Under the lower steering bushing on each kingpin of a skateboard truck, something must carry the nut's pressure out to the bushing's full width and keep the bushing centred.

The bushing is polyurethane, about 24.7 across at this end, with a 1 mm rounded edge. A 10 mm bolt runs through it, tight at the eye and with 0.12 of play all round at this end. The locknut below is 16 across flats. Tightening shortens the bushing by 0.5, and in a full lean the steering eye above tilts by 14°, which squeezes one side hard and makes it bulge. Salt water reaches the place. Sixteen thousand a year, and it has to be cheap.

The nut reaches only 8 from the axis at its flats, while the bushing reaches 12.3. A plate has to bridge the difference, and a raised edge has to stop the bushing from creeping sideways.

One pressing can do both, but as drawn it does only the first. DC01 sheet, 1.5 thick, is blanked, cupped and pierced, then plated and blackened. This soft steel takes the bend without cracking, and the press suits the quantity and the price.

The floor is flat out to a radius of 12.3, the size of the bushing's end. From there it turns up on an inside radius of 3 toward a 40° lip. The lip ends at 29 across and stands only about 0.9 above the floor. At rest the lip doesn't touch the bushing: the rounded edge leaves the floor at a radius of 11.35, and can spread by 0.95 before it meets the bend. Until then only the bolt centres the bushing. Past that the lip holds the rounded edge but leaves the flank free to bulge. So the washer misses the need to keep the bushing centred; the bolt alone does that, to within 0.12. For the lip to help, the bend must start at a radius of 11.35 and the lip end at 27.1 across, both 0.95 further in. The lip then stands as high as now, and the rounded edge meets the bend as soon as it creeps or spreads. The 10.5 hole slips over the bolt. Whether the floor stays flat outside the nut at full lean is to be tested.

The part in CadQuery (millimetres):

```python
"""Cup washer."""

import math
import cadquery as cq

BUSHING_D = 25
WASHER_D, WASHER_T, WASHER_HOLE, WASHER_BEND, WASHER_LIP = 29, 1.5, 10.5, 3, 40


def cup_section(inside, outside, lip=4):
    """The cup washer's section between two depths under its seat."""
    a, r = math.radians(WASHER_LIP), BUSHING_D / 2 - 0.2
    bend = lambda d, t=a: (r + (WASHER_BEND + d) * math.sin(t), WASHER_BEND - (WASHER_BEND + d) * math.cos(t))
    rim = lambda d: (bend(d)[0] + lip * math.cos(a), bend(d)[1] + lip * math.sin(a))
    return (
        cq.Workplane("XZ")
        .moveTo(0, -inside)
        .lineTo(r, -inside)
        .threePointArc(bend(inside, a / 2), bend(inside))
        .lineTo(*rim(inside))
        .lineTo(*rim(outside))
        .lineTo(*bend(outside))
        .threePointArc(bend(outside, a / 2), (r, -outside))
        .lineTo(0, -outside)
        .close()
        .revolve(360, (0, 0, 0), (0, 1, 0))
    )


ring = cq.Workplane("XY").circle(WASHER_D / 2).circle(WASHER_HOLE / 2).extrude(5, both=True)
washer = cup_section(0, WASHER_T).intersect(ring)

result = washer
```
